Four of these carry a drone's 80 g camera unit and keep rotor vibration, about 88 Hz in hover, out of the picture. Each joins two level plates, 1.2 mm thick, whose facing sides are 6.1 mm apart and which have 4 mm holes in line; the upper plate carries the camera, whose weight lies close to the front pair: it presses each of those with about 0.35 N and each of the rear two with about 0.04 N. The unit should float at 25 to 40 Hz, sag less than 0.5 mm, and stay on through jolts; fitting is by hand without adhesive, from 0 to 40 °C, and 120,000 are needed a year.

To float 80 g at 34 Hz, each damper should give about 0.02 kg x (2π x 34)² = 0.9 N/mm. The front pair then sags 0.39 mm, and about a sixth of the 88 Hz motion gets through if damping is small. At 30 Hz, with 0.7 N/mm, the front pair would sag 0.5 mm, which is too much. A solid rubber post of this height would be far too stiff.

So it is a hollow barrel, 8 mm across its belly, with a 0.6 mm wall that bends instead of being squeezed. Silicone keeps its softness over the temperature range. The true stiffness has to be tested. So has the whole unit on its four dampers. With its weight so far forward, the camera bobs and tilts at once, by the parts' masses at roughly 19 Hz, which misses the 25 Hz asked. Stiffer dampers alone don't cure this, as the unit's faster motion is already near 40 Hz. The holes of both plates must move about 9 mm forward, so that the weight lies midway between the pairs, and the drone's nose must grow to suit. The unit then bounces level at 34 Hz; its rocking still has to be tested.

At each end a 4 mm neck fills the plate's hole between a 6 mm shoulder and a 5.6 mm head. The head tapers to 3.6 mm, and the 2.6 mm bore lets it fold as it is pulled through. The same bore lets the moulding be blown off its core.

The model, in CadQuery:

```python
"""Damper. A thin hollow barrel between the two plates, with a head beyond each; the gimbal is meant to float on four at about 34 Hz."""

import cadquery as cq

GIMBAL_LONG = 8.8
YAW_BELL = 43.8
YAW_FLANGE = YAW_BELL + GIMBAL_LONG
PLATE_THICK, CARRIER_TOP, DAMPER_NECK, DAMPER_D, DAMPER_BORE, DAMPER_WALL = 1.2, 46.5, 4, 8, 2.6, 0.6

high, neck, bore, belly = YAW_FLANGE - CARRIER_TOP, DAMPER_NECK / 2, DAMPER_BORE / 2, DAMPER_D / 2
end = lambda z, way: [(neck + 1, z), (neck, z), (neck, z + way * PLATE_THICK), (neck + 0.8, z + way * PLATE_THICK), (neck + 0.8, z + way * (PLATE_THICK + 0.5)),
                      (neck - 0.2, z + way * (PLATE_THICK + 1.1)), (bore, z + way * (PLATE_THICK + 1.1)), (bore, z - way * DAMPER_WALL), (neck + 0.7, z - way * DAMPER_WALL)]
damper = (
    cq.Workplane("XZ")
    .polyline(end(0, -1))
    .threePointArc((belly - DAMPER_WALL, high / 2), (neck + 0.7, high - DAMPER_WALL))
    .polyline(end(high, 1)[::-1])
    .threePointArc((belly, high / 2), (neck + 1, 0))
    .close()
    .revolve(360, (0, 0), (0, 1))
)

result = damper
```
